This is the forearm structure of a 20 kg robot, 3,000 a year, working in coolant spray. Measured from its rear face along the roll axis, it is centred on a hollow spindle (nose 100 mm, inside a flush 105 mm collar that the rear face holds in place; spigot 78 mm, 4 mm long) and carries the wrist housing on a face at 419 mm, to the right of the axis.
Two servo motors, 60 mm square and 130 mm long, with 50 mm pilots, lie inside with axes 60 mm right and 37 mm above and below, their faces at 357 mm; their gears run in oil just behind the wrist face, behind 25 x 37 x 7 mm shaft seals. A 53 mm pipe end needs support from 216 to 232 mm, a 46 mm hose conduit continues from it past the wrist, and users bolt equipment above and below on four M8 each, at 278 and 363 mm, 10 and 58 mm right of the axis. The root sees up to 600 Nm of bending and 130 Nm of twist.

The forearm is a closed shell with rooms inside, and its weight hangs far out, so I cast it in A356, in sand, round one core. The core leaves through both ends and a side hatch, which is also how the motors get in.

The walls are about 6 mm thick, and 4 to 5.5 mm round the outside of the conduit's channel. The root is the narrowest place, much like a tube of 108 mm mean diameter, where 600 Nm give 600,000 / (π × 54² × 6) = 11 MPa. Stiffness and castable walls set the thickness, not strength.

The shell widens from the eight-sided root to a box 152 mm high. The motors fill its right side. The left side is a channel for the conduit, open at its front end, 23 mm short of the wrist face. A ring inside, bored 62 mm, takes the bush for the pipe.

Ten M6 on an 88 mm circle hold the root. Five M8 and three M5 hold the wrist. The 50 mm motor seats lie behind 34 mm shaft ways, so a disc cutter opens them from the front. A bar across the inside takes the cable ties.

The equipment pads stand 13 mm proud of the wall, 89 mm from the axis, and their M8 threads are blind and 12 mm deep, as cast aluminium wants. On pads only 1 mm high, six of the eight threads would break through the wall after 6 or 7 mm; two of these would open the motor room to coolant, and a screw that goes in more than 10 mm there would press on a motor. The drilled holes end 89 - 12 - 2.5 = 74.5 mm from the axis and the rooms under them reach 71 mm at most, which leaves at least 3.5 mm of metal. They need a flat-ended drill, as drawn: the point of a common one would go 2 mm deeper and leave only 1.5 mm. The two pads weigh about half a kilogram together, and the foundry chills them, so that the metal round the threads is sound.

The pads also narrow the way of a tool that the wrist folds back. At a bend of 140 degrees the tool changer's signal socket comes to 82 mm from the roll axis and would strike a pad. I ask the controller's designer to stop the bend at 130 degrees while that socket faces a pad, which leaves 38 mm for its plug.

The model, in CadQuery:

```python
"""Forearm. x runs forward along the roll axis, y to the left, z up; the rear face, from which the brief measures, is at x = 202."""

import math
import cadquery as cq


def polar(r, angle, centre=(0, 0)):
    return (centre[0] + r * math.cos(math.radians(angle)), centre[1] + r * math.sin(math.radians(angle)))


def ring(d, count, start=0, centre=(0, 0)):
    return [polar(d / 2, start + 360 * k / count, centre) for k in range(count)]


def grid(us, vs):
    return [(u, v) for u in us for v in vs]


def mirrored(half):
    """A whole outline from its half on the +v side."""
    return half + [(u, -v, *r) for u, v, *r in reversed(half)]


def box(u0, u1, v0, v1, r=0):
    return [(u0, v0, r), (u1, v0, r), (u1, v1, r), (u0, v1, r)]


PLANES = {"X": "YZ", "Y": "XZ", "Z": "XY"}  # across each axis
CENTRE = [(0, 0)]
STOCK = 3  # on machined faces of castings
LEAD = 0.6  # lead-in of seats
PITCH = {3: 0.5, 4: 0.7, 5: 0.8, 6: 1, 8: 1.25, 10: 1.5, 12: 1.75, 16: 2}
CLEAR = {3: 3.4, 4: 4.5, 5: 5.5, 6: 6.6, 8: 9, 10: 11, 12: 13.5, 16: 18}
SMALL_PILOT, SMALL_CIRCLE = 50, 70
MOTOR_PILOT = 3
PINION_HUB, PINION_WAY = 32, 34
PINION_SEAL = (25, 37, 7)
WHEEL_HUB = 62
SPINDLE_NOSE, SPINDLE_SPIGOT, SPINDLE_BORE = 202, 78, 72
FOREARM_BOLTS = ring(88, 10, 18)
PIPE_D = 54
PIPE_BUSH_D, PIPE_BUSH_START, PIPE_BUSH_END, PIPE_BUSH_BOSS = 62, 418, 434, 71  # carries the pipe's front end and seals the motor room
FOREARM_SIDE, FOREARM_HALF, HOOD_SIDE = -94, 76, 52
FOREARM_ROWS = {  # x: upper half of the outline (y, z)
    SPINDLE_NOSE - STOCK: [(HOOD_SIDE, 22, 9), (18, 60, 9), (-22, 60, 9), (-54, 26, 9)],
    275: [(HOOD_SIDE, 23, 9), (13, 68, 9), (-36, 68, 9), (-58, 42, 9)],
    332: [(HOOD_SIDE, 24, 9), (9, 74, 9), (-88, 74, 6), (FOREARM_SIDE, 68, 6)],
    400: [(HOOD_SIDE, 26, 9), (7, FOREARM_HALF, 9), (-89, FOREARM_HALF, 6), (FOREARM_SIDE, 71, 6)],
    624: [(HOOD_SIDE, 29, 9), (7, FOREARM_HALF, 9), (-89, FOREARM_HALF, 6), (FOREARM_SIDE, 71, 6)]}
FOREARM_ROOM = {
    226: [(46, 20, 5), (14, 56, 5), (-23, 56, 5), (-49, 28, 5)],
    277: [(46, 21, 5), (10, 62, 5), (-33, 62, 5), (-52, 39, 5)],
    352: [(46, 22, 5), (6, 69, 5), (-76, 69, 5), (-81, 60, 5)],
    430: [(46, 24, 5), (4, 70, 5), (-76, 70, 5), (-84, 62, 5)]}
CHANNEL_START, CHANNEL_SCOOP, CHANNEL_WALL = 438, 26, 4.5
CHANNEL_OUTLINE = mirrored([(48, 25, 6), (4, 71, 6), (-15, 71, 5)])
TIE_BAR_AT = 348
TIE_BAR = mirrored([(TIE_BAR_AT + u, *rest) for u, *rest in ((22, 72), (13, 72), (13, 44, 2), (-12, 44, 2), (-12, 36, 2), (13, 36, 2))])
HOOD_END = [(598, 60), (598, 4, 6), (612, -15), (640, -15), (640, 60)]
WRIST_FACE = 621
WRIST_MOTOR_FACE = WRIST_FACE - WHEEL_HUB
WRIST_MOTORS_AT = grid((-60,), (37, -37))
WRIST_SEALS_AT = WRIST_MOTOR_FACE + 22
GEAR_BOSS_SIDE, GEAR_BOSS_HALF, GEAR_BOSS_START = -108, 62, 583  # round the spur gears and thrust bearings
SPUR_ROOM_SIDE = -97
SPUR_FILLER_AT = (602, -50)
SPUR_DRAIN_AT = (600, -25)
WRIST_MOTOR_SCREWS, WRIST_MOTOR_SCREWS_AT = [p for at in WRIST_MOTORS_AT for p in ring(SMALL_CIRCLE, 4, 45, at)], WRIST_MOTOR_FACE + 18
WRIST_BOLTS = [*grid((-64, -24), (-66, 66)), (-36.5, 0)]
LAND_BOLTS = grid((-102.5,), (-46, 0, 46))  # keep the outer side of the spur gears' room shut
WRIST_DOWELS = grid((-50,), (-68, 68))
PAD, PAD_FACE, PAD_HOLES = (470, 575, -68, 0, 5), FOREARM_HALF + 13, grid((480, 565), (-58, -10))
PAD_THREAD = 12  # blind: at least 3.5 of metal stays between the drilled holes and the rooms
HATCH_POST = (466, 0)
HATCH_FACE = -90
HATCH_WINDOW = (352, WRIST_MOTOR_FACE + 1, 70)
HATCH_SCREWS = [*grid((344, 568), (-50, 0, 50)), HATCH_POST]


def spot(axis, at, level):
    k = "XYZ".index(axis)
    return (*at[:k], level, *at[k:])


def outline(axis, level, corners):
    """A closed wire across an axis, each corner rounded by its radius."""
    points = [cq.Vector(*c[:2]) for c in corners]
    radii = [sum(c[2:]) for c in corners]
    ends = []
    for k, (p, r) in enumerate(zip(points, radii)):
        if not r:
            ends.append((p, p, p))
            continue
        a, b = (points[k - 1] - p).normalized(), (points[(k + 1) % len(points)] - p).normalized()
        half = a.getAngle(b) / 2
        ends.append((p + a * (r / math.tan(half)), p + (a + b).normalized() * (r / math.sin(half) - r), p + b * (r / math.tan(half))))
    rim = cq.Workplane(PLANES[axis], origin=spot(axis, (0, 0), level)).moveTo(ends[-1][2].x, ends[-1][2].y)
    for k, (first, middle, last) in enumerate(ends):
        if (first - ends[k - 1][2]).Length > 1e-4:
            rim = rim.lineTo(first.x, first.y)
        if radii[k]:
            rim = rim.threePointArc((middle.x, middle.y), (last.x, last.y))
    return rim.close()


def pad(axis, corners, start, end):
    """Extrudes an outline along an axis."""
    return outline(axis, start, corners).extrude(start - end if axis == "Y" else end - start)  # XZ faces -y


def lofted(axis, rows):
    """Lofts straight through (level, corners) pairs."""
    return cq.Workplane(obj=cq.Solid.makeLoft([outline(axis, level, corners).val() for level, corners in rows], True))


def drafted(axis, sides, *levels):
    """Lofts a rounded box through (level, inset) pairs."""
    u0, u1, v0, v1, r = sides
    return lofted(axis, [(level, box(u0 + by, u1 - by, v0 + by, v1 - by, r - by)) for level, by in levels])


def rod(d, start, end):
    """A cylinder on the roll axis."""
    return cq.Workplane("YZ", origin=(start, 0, 0)).circle(d / 2).extrude(end - start)


def turned(axis, profile, places):
    """Revolves a profile of (radius, level) about an axis through each place."""
    x_dir = cq.Vector(*spot(axis, (-1, 0), 0))
    normal = x_dir.cross(cq.Vector(*spot(axis, (0, 0), 1)))
    return cq.Workplane().newObject([
        cq.Workplane(cq.Plane(spot(axis, at, 0), x_dir, normal)).polyline(profile).close().revolve(360, (0, 0), (0, 1)).val()
        for at in places])


# Features are cut from one side ("+X" ... "-Z") at places (the other two coordinates), from top to floor.

def flat(side, corners, d, top, floor):
    """A milled rectangle between two corners; d is the cutter."""
    (u0, v0), (u1, v1) = corners
    return pad(side[1], box(u0, u1, v0, v1, d / 2 + 1), floor, top + float(side[0] + "1"))


def drill(side, places, d, top, floor):
    """A round hole, room or counterbore with a flat floor."""
    return turned(side[1], [(0, top), (d / 2, top), (d / 2, floor), (0, floor)], places)


def seat(side, places, d, top, floor):
    """A round that fits, with a lead-in."""
    lead_end = top - float(side[0] + "1") * LEAD
    return turned(side[1], [(0, top), (d / 2 + LEAD, top), (d / 2, lead_end), (d / 2, floor), (0, floor)], places)


def ream(side, places, d, top, floor, under=0.25, past=1):
    """A reamed hole; its drill is smaller by under and goes past the floor."""
    drill_r, end = (d - under) / 2, floor - float(side[0] + "1") * past
    return turned(side[1], [(0, top), (d / 2, top), (d / 2, floor), (drill_r, floor), (drill_r, end), (0, end)], places)


def tap(side, places, d, top, floor):
    """A coarse metric thread."""
    return ream(side, places, d, top, floor, PITCH[d], 2 * PITCH[d])


def forearm_body():
    """Its sides have draft from half height."""
    return lofted("X", [
        (x, [(half[0][0] + 0.7, 0), *half, (half[-1][0] - 0.9 * (half[-1][0] > FOREARM_SIDE) - 0.1, 0), *mirrored(half)[len(half):]])
        for x, half in FOREARM_ROWS.items()])


def forearm_casting():
    rear, front, half = HATCH_WINDOW
    motor_room = (
        pad("Y", mirrored([(rear, half, 9), (front, half, 2)]), -100, -21)
        .cut(rod(2 * (CHANNEL_SCOOP + CHANNEL_WALL), PIPE_BUSH_END, 600))
        .cut(pad("X", box(-101, -32, -64, 64), WRIST_MOTOR_FACE - STOCK, 600))
        .cut(pad("Y", box(HATCH_POST[0] - 8, HATCH_POST[0] + 8, -4.5, 4.5, 3), -101, -20))
    )
    gear_boss = (GEAR_BOSS_START, WRIST_FACE + STOCK, -GEAR_BOSS_HALF, GEAR_BOSS_HALF, 2)
    forearm = forearm_body().union(drafted("Y", gear_boss, (FOREARM_SIDE + 1, 0), (GEAR_BOSS_SIDE, 0.5)))
    for hand in (-1, 1):
        forearm = forearm.union(drafted("Z", PAD, (hand * (FOREARM_HALF - 1), -1), (hand * PAD_FACE, 1)))
    return (
        forearm
        .cut(lofted("X", [(x, mirrored(half)) for x, half in FOREARM_ROOM.items()]))
        .cut(motor_room)
        .union(pad("Y", TIE_BAR, -51, -45))
        .union(rod(PIPE_BUSH_BOSS, PIPE_BUSH_START, CHANNEL_START + 4))
        .cut(rod(SPINDLE_BORE, 190, 230))
        .cut(rod(PIPE_D + 4, PIPE_BUSH_START, CHANNEL_START))
        .cut(pad("X", CHANNEL_OUTLINE, CHANNEL_START, 630))
        .cut(rod(2 * CHANNEL_SCOOP, CHANNEL_START, 630))
        .cut(pad("Z", HOOD_END, -90, 90))
    )


forearm = (
    forearm_casting()
    # hatch face
    .cut(flat("-Y", [(318, -100), (575, 100)], 20, FOREARM_SIDE - 1, HATCH_FACE))
    # motor face
    .cut(flat("-Y", [(WRIST_MOTOR_FACE - 18, -71), (WRIST_MOTOR_FACE, 71)], 12, HATCH_FACE, -31.5)
         if False else flat("-Y", [(WRIST_MOTOR_FACE - 18, -71), (WRIST_MOTOR_FACE, 71)], 12, HATCH_FACE, -31.5))
    # root face
    .cut(flat("-X", [(-80, -85), (80, 85)], 40, SPINDLE_NOSE - STOCK, SPINDLE_NOSE))
    # spindle seat
    .cut(seat("-X", CENTRE, SPINDLE_SPIGOT, SPINDLE_NOSE, SPINDLE_NOSE + 5))
    # pipe bush seat
    .cut(drill("-X", CENTRE, PIPE_BUSH_D, PIPE_BUSH_START, PIPE_BUSH_END))
    # wrist face
    .cut(flat("+X", [(-125, -100), (10, 100)], 40, WRIST_FACE + STOCK, WRIST_FACE))
    # spur gear room
    .cut(flat("+X", [(SPUR_ROOM_SIDE, -55), (-55, 55)], 16, WRIST_FACE, WRIST_MOTOR_FACE + PINION_HUB + 1))
    # seal reliefs
    .cut(drill("+X", WRIST_MOTORS_AT, 42, WRIST_FACE, WRIST_SEALS_AT + 9))
    # pinion ways
    .cut(drill("+X", WRIST_MOTORS_AT, PINION_WAY, WRIST_SEALS_AT + 9, WRIST_MOTOR_FACE - 1))
    # seal seats
    .cut(seat("+X", WRIST_MOTORS_AT, PINION_SEAL[1], WRIST_SEALS_AT + 9, WRIST_SEALS_AT))
    # motor seats, opened by a disc cutter behind the narrower pinion ways
    .cut(drill("+X", WRIST_MOTORS_AT, SMALL_PILOT, WRIST_MOTOR_FACE + MOTOR_PILOT + 0.5, WRIST_MOTOR_FACE - 0.5))
    # motor screw counterbores
    .cut(drill("+X", WRIST_MOTOR_SCREWS, 9, WRIST_FACE, WRIST_MOTOR_SCREWS_AT))
    # motor screw holes
    .cut(drill("+X", WRIST_MOTOR_SCREWS, CLEAR[5], WRIST_MOTOR_SCREWS_AT, WRIST_MOTOR_FACE - 1))
    # filler way
    .cut(drill("+Z", [SPUR_FILLER_AT], 8.5, FOREARM_HALF - 13, 50))
)

# threads and reamed holes go last
result = (
    forearm
    # hatch threads
    .cut(tap("-Y", HATCH_SCREWS, 4, HATCH_FACE, HATCH_FACE + 7.5))
    # drain plug thread
    .cut(tap("-Y", [SPUR_DRAIN_AT], 10, GEAR_BOSS_SIDE, SPUR_ROOM_SIDE + 3))
    # root threads
    .cut(tap("-X", FOREARM_BOLTS, 6, SPINDLE_NOSE, SPINDLE_NOSE + 16))
    # wrist threads
    .cut(tap("+X", WRIST_BOLTS, 8, WRIST_FACE, WRIST_FACE - 23.5))
    # land threads
    .cut(tap("+X", LAND_BOLTS, 5, WRIST_FACE, WRIST_FACE - 14))
    # dowel holes
    .cut(ream("+X", WRIST_DOWELS, 6, WRIST_FACE, WRIST_FACE - 8))
    # upper pad threads
    .cut(tap("+Z", PAD_HOLES, 8, PAD_FACE, PAD_FACE - PAD_THREAD))
    # filler thread
    .cut(tap("+Z", [SPUR_FILLER_AT], 10, FOREARM_HALF, FOREARM_HALF - 13))
    # lower pad threads
    .cut(tap("-Z", PAD_HOLES, 8, -PAD_FACE, PAD_THREAD - PAD_FACE))
)
```
